Two white polycarbonate covers, 3 mm thick, meet at the waist of a robot's left flank. A strip behind them must join them, form the floor of the groove between them, and hold them to the cabinet. Datum: robot centre on the floor, x right, y rearward, in mm.

- Upper cover's edge: z = 571 at y = 0, rising 11° rearward. The lower cover follows it to y = -143, then falls away to a line through z = 551 at y = 0, rising 9°.
- The flank is curved, 256 from the centre at its widest, with a rounded rear corner. The strip runs from y = -223 to the rear door's edge at x = -208.5.
- Cabinet wall: outer face at x = -185, with holes for M4 screws from inside at (y, z) = (-190, 534) and (20, 556). The insulation on it has 15 mm holes there.
- Each cover also snaps onto two ball studs on that wall, at y = -90 and 130: z = 446 for the lower cover, 975 for the upper. They take pushes away from the waist.
- Load: a sideways push of 160 N on the covers.
- 20 to 40 °C. 100 a year.

The strip follows a curved flank and a rounded corner while its groove widens rearward, so no bar or sheet would give the shape. I print it in PA12, then smooth and paint it, as the groove's floor is seen.

Its lips reach 12 mm behind each cover, and the groove is 8 mm deep. Behind that floor 7 mm of nylon remain, which steadies the joint between the two covers. Near the rear door the cut at x = -208.5 thins the floor, from 7 mm at y = 211 to nothing at about y = 236; from y = 240 the door's own strip closes the groove. I trim the feather edge back to 1 mm before painting.

Two 12 mm bosses, about 40 and 55 mm long, pass through the insulation and stand on the cabinet wall. Each takes a threaded insert in a 5 mm hole. A push of 160 N on one boss is 160 / 93 = 1.7 MPa.

Over half a metre and 20 K the nylon grows about 0.4 mm more than the covers. So the lips are bedded in 0.6 mm of elastic adhesive, and narrow lands 4 mm wide keep that gap even.

CAD program (CadQuery, mm):

```python
"""Left waist strip, mirrored from the right one.

The origin is at (0, 0, 571) from the robot's datum, and the axes are tilted with the waist: y rises 11 degrees rearward.
"""

import math
import cadquery as cq

WALL = 3  # formed covers
BOND = 0.15  # glue line
ELASTIC_BOND = 0.6  # line of MS polymer, where nylon is bonded to a long cover that grows less in the warm
LAND_W, LAND_Y = 4, (-180, -60, 60, 180)  # narrow lands that set its thickness
SEAM = 1  # gap between white covers
BODY_PLANS = {  # half, widest, front, rear, r_side, r_front, r_rear, r_nose, r_tail
    240: (258, -12, -300, 338, 900, 2000, 900, 20, 110),
    730: (253, -30, -300, 322, 880, 2000, 900, 20, 110),
    1220: (234, -66, -300, 262, 850, 2000, 900, 20, 110),
}
CREASE_Y = -233
WAIST_Z, WAIST_SLOPE = 571, 11
GROOVE_Z, GROOVE_SLOPE, GROOVE_DEPTH = 551, 9, 8
GROOVE_TIP_Y, GROOVE_FULL_Y = -143, -122
STRIP_LAP = 12
SIDE_STRIP_BACK = 15  # from the covers' outer face to the strip's back
DOOR_HALF = 208
INSERT_HOLE = (5, 10)  # for M4 x 8 heat-set inserts
CELL_HALF = 183
LINER_T = 2
CELL_OUT = CELL_HALF + LINER_T
COVER_SCREWS = ((-190, 534), (20, 556))
COVER_BOSS_D = 12
FAR = 420


def tan(degrees):
    return math.tan(math.radians(degrees))


def arcs(plan, inset=0.0):
    """Front, nose corner, flank, tail corner and rear of a plan's +x half: centre, radius, first and last angle."""
    half, widest, front_y, rear_y, r_side, r_front, r_rear, r_nose, r_tail = plan
    side = cq.Vector(half - r_side, widest)
    front, rear = cq.Vector(0, front_y + r_front), cq.Vector(0, rear_y - r_rear)

    def corner(end, r_end, r, way):
        a, b, span = r_side - r, r_end - r, end - side
        along = (a * a - b * b + span.Length**2) / (2 * span.Length)
        unit = span.normalized()
        return side + unit * along + cq.Vector(-unit.y, unit.x) * (way * math.sqrt(a * a - along * along))

    nose, tail = corner(front, r_front, r_nose, -1), corner(rear, r_rear, r_tail, 1)
    turns = [-90, *(math.degrees(math.atan2(v.y, v.x)) for v in (nose - front, nose - side, tail - side, tail - rear)), 90]
    radii = (r_front, r_nose, r_side, r_tail, r_rear)
    return [(c, r - inset, a, b) for c, r, a, b in zip((front, nose, side, tail, rear), radii, turns, turns[1:])]


def on_arc(arc, share):
    centre, radius, first, last = arc
    angle = math.radians(first + (last - first) * share)
    return centre.x + radius * math.cos(angle), centre.y + radius * math.sin(angle)


def mirrored(point):
    return -point[0], point[1]


def outline(plan, z, inset=0.0):
    """The whole plan as a wire at height z, drawn in by inset."""
    front, *flank, rear = arcs(plan, inset)
    ring = cq.Workplane("XY", origin=(0, 0, z)).moveTo(*mirrored(on_arc(front, 1)))
    ring = ring.threePointArc(on_arc(front, 0), on_arc(front, 1))
    for arc in flank:
        ring = ring.threePointArc(on_arc(arc, 0.5), on_arc(arc, 1))
    ring = ring.threePointArc(on_arc(rear, 1), mirrored(on_arc(rear, 0)))
    for arc in flank[::-1]:
        ring = ring.threePointArc(mirrored(on_arc(arc, 0.5)), mirrored(on_arc(arc, 0)))
    return ring.close().val()


def body_plan(z):
    """The white body's plan at a height, on the parabola through its three sections."""
    weights = [math.prod((z - b) / (a - b) for b in BODY_PLANS if b != a) for a in BODY_PLANS]
    return [sum(w * size for w, size in zip(weights, sizes)) for sizes in zip(*BODY_PLANS.values())]


def body(inset=0.0):
    """The white body before its edges are bevelled."""
    low, high = min(BODY_PLANS), max(BODY_PLANS)
    levels = [low + (high - low) * k / 4 for k in range(5)]
    return cq.Workplane(obj=cq.Solid.makeLoft([outline(body_plan(z), z, inset) for z in levels], False))


def waist(y, lift=0.0):
    return y, WAIST_Z + y * tan(WAIST_SLOPE) + lift


def groove(y, lift=0.0):
    return y, GROOVE_Z + y * tan(GROOVE_SLOPE) + lift


def prism(corners, start, end):
    """A prism along x through corners (y, z)."""
    return cq.Workplane("YZ", origin=(start, 0, 0)).polyline(corners).close().extrude(end - start)


# Upright slices, in which a printed piece reaches across its elastic glue line
lands = cq.Workplane("XY").pushPoints([(0, y) for y in LAND_Y]).rect(2 * FAR, LAND_W).extrude(1300)

# The room inside the body's covers, less the elastic glue line between the lands
bedded = body(WALL + ELASTIC_BOND).union(body(WALL + BOND).intersect(lands))

# The band behind the waist: its lips are bonded to the covers above and below, its middle is the groove's floor
band = prism(
    [
        waist(CREASE_Y + 10, STRIP_LAP),
        waist(CREASE_Y + 10, -STRIP_LAP),
        groove(GROOVE_TIP_Y, -STRIP_LAP),
        groove(FAR, -STRIP_LAP),
        waist(FAR, STRIP_LAP),
    ],
    DOOR_HALF + SEAM / 2,
    FAR,
)
groove_room = prism(
    [waist(GROOVE_TIP_Y), groove(GROOVE_FULL_Y), groove(FAR), waist(FAR)], -FAR, FAR
).cut(body(GROOVE_DEPTH))
strip = bedded.cut(body(SIDE_STRIP_BACK)).intersect(band).cut(groove_room)

# bosses that stand on the cell's wall
cell_wall = cq.Workplane("YZ", origin=(CELL_OUT, 0, 0))
bosses = (
    cell_wall.pushPoints(COVER_SCREWS)
    .circle(COVER_BOSS_D / 2)
    .extrude(100)
    .intersect(body(GROOVE_DEPTH + 1))
)
holes = (
    cq.Workplane("YZ", origin=(CELL_OUT, 0, 0))
    .pushPoints(COVER_SCREWS)
    .circle(INSERT_HOLE[0] / 2)
    .extrude(INSERT_HOLE[1])
)
strip = strip.union(bosses.cut(holes))

part = strip.translate((0, 0, -WAIST_Z)).rotate((0, 0, 0), (1, 0, 0), -WAIST_SLOPE)

result = part.mirror("YZ")
```
